- Job: the fixed plate of a camera gimbal. It is screwed under a small multirotor, and everything else hangs from it on four rubber dampers.
- Datum: centre of the plate, x fore and aft, y sideways.
- Dampers at x ±22.5, y ±23 mm. Each has a 6 mm neck, 2 mm long, between a 9 mm flange and a 9.6 mm ball.
- Aircraft: four bought M3 self-clinching stand-offs, 4.2 mm across the barrel, on a 20 mm square.
- A controller board lies 5.5 mm away. Its two M2 screws at x 23, y ±9 mm, with 5 mm washers, must be reachable through this plate.
- A safety tie must find a hold near the middle.
- Load: 0.22 kg hanging, 10 g in a landing.
- Room: 60 × 60 mm. Outdoors, damp grass.
- 1,500 a year.

The damper necks settle the thickness: 2 mm. A landing pulls with 0.22 × 98 = 22 N in all, which is little for 2 mm of 6061-T6.

Every feature is a through-cut in a flat sheet, so the plate is laser-cut and needs no tool of its own at 1,500 a year. It is then tumbled and anodised against damp.

Each 6 mm damper hole sits in a round lobe of 5 mm radius. That leaves 2 mm of metal round the hole and backs the whole 9 mm flange. The plate measures 55 × 56 mm over the lobes and is waisted to 34 mm.

Four 4.2 mm holes take the stand-offs. Two notches, 5.4 mm wide and open to the edge, end round the board's screws, so screw, 5 mm washer and driver pass through. Two 3 mm holes at y ±13 take the safety tie.

The model, in build123d:

```python
"""Airframe plate."""

from build123d import *

PLATE_T = 2
DAMPER_X, DAMPER_Y, DAMPER_HOLE, LOBE_R = 22.5, 23, 6, 5
BOARD_X, BOARD_Y, SHOULDER_X, WAIST_X, WAIST_Y, ROUTER_R = 26, 26.5, 15.5, 4.5, 17, 1
MOUNT_SQUARE = 20
STANDOFF_D = 4.2
SPARE_HOLE, SPARE_HOLE_Y = 3, 13  # in the airframe plate's waist, for a safety tie
DRIVER_NOTCH_W = 5.4  # lets the controller board's screws and their driver through the airframe plate
ARM_T = 4
FOOT_SCREW_SPAN = 18
POST_X = 21
POST_MIDDLE_X = POST_X + ARM_T / 2


def row(count, pitch, centre=0):
    return [centre + (k - (count - 1) / 2) * pitch for k in range(count)]


def mirrored(*half):
    """An outline that is symmetric about y, from the corners on its right."""
    return [*half, *((-x, y) for x, y in reversed(half))]


def x_outline():
    """The waisted plate with a lobe and a hole for each damper."""
    side = [(WAIST_X, WAIST_Y), (SHOULDER_X, BOARD_Y), (DAMPER_X, BOARD_Y), (BOARD_X, DAMPER_Y)]
    with BuildSketch() as outline:
        Polygon(*mirrored(*((x, -y) for x, y in side), *reversed(side)), align=None)
        with GridLocations(2 * DAMPER_X, 2 * DAMPER_Y, 2, 2):
            Circle(LOBE_R)
        fillet([v for v in outline.vertices() if abs(abs(v.Y) - DAMPER_Y) > 0.01], ROUTER_R)
        with GridLocations(2 * DAMPER_X, 2 * DAMPER_Y, 2, 2):
            Circle(DAMPER_HOLE / 2, mode=Mode.SUBTRACT)
    return outline.sketch


with BuildPart() as plate:
    extrude(x_outline(), PLATE_T)
    with BuildSketch():
        with GridLocations(MOUNT_SQUARE, MOUNT_SQUARE, 2, 2):
            Circle(STANDOFF_D / 2)
        with GridLocations(0, 2 * SPARE_HOLE_Y, 1, 2):
            Circle(SPARE_HOLE / 2)
        with Locations(*((BOARD_X, y) for y in row(2, FOOT_SCREW_SPAN))):
            SlotCenterToCenter(2 * (BOARD_X - POST_MIDDLE_X), DRIVER_NOTCH_W)
    extrude(amount=PLATE_T, mode=Mode.SUBTRACT)

result = plate.part
```
